In the mouth of a toy robot a small wheel throws foam discs. It sits directly on a motor's 2 mm shaft and carries a soft TPE tread, 25 mm across and 3 mm high, which must never creep round or come off. Heights count from the tread's underside: the motor's face is at 6.9 mm and its shaft comes down to -2.1 mm. The floor below lies at -1.1 mm, with a 6.4 mm hole round the axis; a cover lies at 3.7 mm. The motor turns at up to 12,500 rpm and gives 3.6 mN m at stall. The tread must end up at its height without a gauge. 60,000 a year.

TPE doesn't bond to acetal, yet acetal is what I want on the shaft: it is tough and holds a press fit. So the tread is moulded onto the rotor and locked by shape. A flange 22 mm across and 1 mm thick reaches into it, and eight 1.6 mm holes let the rubber flow through. It can neither turn nor climb off.

The hub sets the height. Its blind bore ends at -2.1 mm, where the shaft's end stops, so pressing it home is enough. The bore is 1.96 mm wide and 5.1 mm deep, with a 0.3 mm lead-in. The hub is 5 mm across where it dips into the 6.4 mm hole.

Between hub and rim the web is only 1.4 mm thick, which keeps the walls even and the piece round; at 12,500 rpm any runout would shake. The rim, 16 mm across, is as high as the tread and closes the mould against the rubber. The rotor's own mould is two plates, parted at the flange.

CAD program (FreeCAD, mm):

```python
"""Rotor. Its tyre's underside is on z = 0; the motor's shaft comes from above and stops on the floor of the bore."""

import math

import FreeCAD as App
import Part
from FreeCAD import Vector

SPINDLE_D = 2
MOTOR_SHAFT = 9
DECK_Z = 312
ROTOR_Z = DECK_Z + 0.5
ROTOR_HIGH = 3
ROTOR_MOTOR_Z = 319.4
ROTOR_RIM, ROTOR_FLANGE, ROTOR_KEYS = 16, 22, (9.4, 8, 1.6)  # the tyre is moulded round the flange and through its holes: radius, count, size


def turned(points):
    """A solid of revolution about z from its half section, (radius, height) point by point."""
    section = Part.Face(Part.makePolygon([Vector(r, 0, z) for r, z in points + points[:1]]))
    return section.revolve(Vector(0, 0, 0), Vector(0, 0, 1), 360)


r, flange, high, floor = ROTOR_RIM / 2, ROTOR_FLANGE / 2, ROTOR_HIGH, ROTOR_MOTOR_Z - MOTOR_SHAFT - ROTOR_Z
bore, (key_r, keys, key_d) = (SPINDLE_D - 0.04) / 2, ROTOR_KEYS
rotor = turned([(0, floor - 1), (2.5, floor - 1), (2.6, 0.8), (r - 1.3, 0.8), (r - 1.2, 0), (r, 0), (r, 1), (flange, 1), (flange, high - 1), (r, high - 1), (r, high), (r - 1.2, high),
                (r - 1.3, high - 0.8), (2.6, high - 0.8), (2.55, high), (bore + 0.3, high), (bore, high - 0.3), (bore, floor), (0, floor)])
for i in range(keys):
    a = 2 * math.pi * i / keys
    rotor = rotor.cut(Part.makeCylinder(key_d / 2, high, Vector(key_r * math.cos(a), key_r * math.sin(a), 0)))

result = rotor
Part.show(result)
```
